Please design the wall that stands ahead of and behind the swivelling drive in a low tugger. One shape serves both places, so we need 600 a year.

Datum: centreline x = 0, floor z = 0. The wall ties two side plates with inner faces at x = ±200 and lower edges at z = 26. The deck's underside is at z = 269. Along each side plate, just under the deck, runs a bar 25 mm wide and 10 mm high, which must pass unbroken.

Cable ways of 32 mm are needed at x = ±167, z = 228. In the front copy only, threaded round sockets go through at (−167, 180), M27; (167, 180), M22; and (167, 140), M17. Their nuts need a flat face.

The wall keeps the side plates parallel and square; tow forces enter those plates directly. The vehicle has a mass limit, so keep it light. Dry indoor use.

A flat wall does this job, so it is 4 mm S235, laser cut, welded to both side plates and powder coated with the frame. No bends are needed: the welded edges hold it flat.

It fills the section from z = 26 to 269. Its upper corners are notched down to z = 259 over 25 mm, which lets the bars run through. The socket holes are 0.3 mm over their threads.

Two windows, 120 × 170 mm with 20 mm corners, take out about 1.3 kg. They leave a closed frame: 34 mm below, 39 mm above, 24 mm in the middle, and 68 mm at each side, where all the cable holes lie. That frame still holds the side plates square. Cutting the socket holes in both copies costs nothing in function and keeps one part number.

The part in CadQuery (millimetres):

```python
"""Bulkhead."""

import cadquery as cq


def pair(x, y):
    return [(-x, y), (x, y)]


HALF = 200  # to the inner face of a side plate
WALL = 4
SHEET = 3
SKIRT_Z = 26
DECK_Z = 272
UNDER_DECK = DECK_Z - SHEET
LEDGE_W, LEDGE_T = 25, 10
LEDGE_Z = UNDER_DECK - LEDGE_T
TRUNK_X, TRUNK_Z, GROMMET_HOLE = 167, 228, 32  # cable ways along both walls
HARNESS_SOCKETS = pair(TRUNK_X, 180) + [(TRUNK_X, 140)]  # the drive unit's signals, power, and brakes with lift
HARNESS_SHELLS = (27, 22, 17)  # three sizes, so that no plug enters another's socket
FRONT = "XZ"  # x across, z up, facing the nose


def mirrored(*corners):
    """An outline that is symmetric about x = 0, from its right half."""
    return [*corners, *[(-x, y) for x, y in corners[::-1]]]


def cross_section():
    """The outline of a cross member, notched for the deck ledges."""
    return mirrored((HALF, SKIRT_Z), (HALF, LEDGE_Z), (HALF - LEDGE_W, LEDGE_Z), (HALF - LEDGE_W, UNDER_DECK))


windows = (
    cq.Workplane(FRONT)
    .pushPoints(pair(72, 145))
    .rect(120, 170)
    .extrude(-WALL)
    .edges("|Y")
    .fillet(20)
)

wall = (
    cq.Workplane(FRONT)
    .polyline(cross_section())
    .close()
    .extrude(-WALL)
    .pushPoints(pair(TRUNK_X, TRUNK_Z))
    .circle(GROMMET_HOLE / 2)
    .cutBlind(-WALL)
)
for shell, spot in zip(HARNESS_SHELLS, HARNESS_SOCKETS):
    wall = wall.cut(cq.Workplane(FRONT).pushPoints([spot]).circle((shell + 0.3) / 2).extrude(-WALL))

result = wall.cut(windows)
```
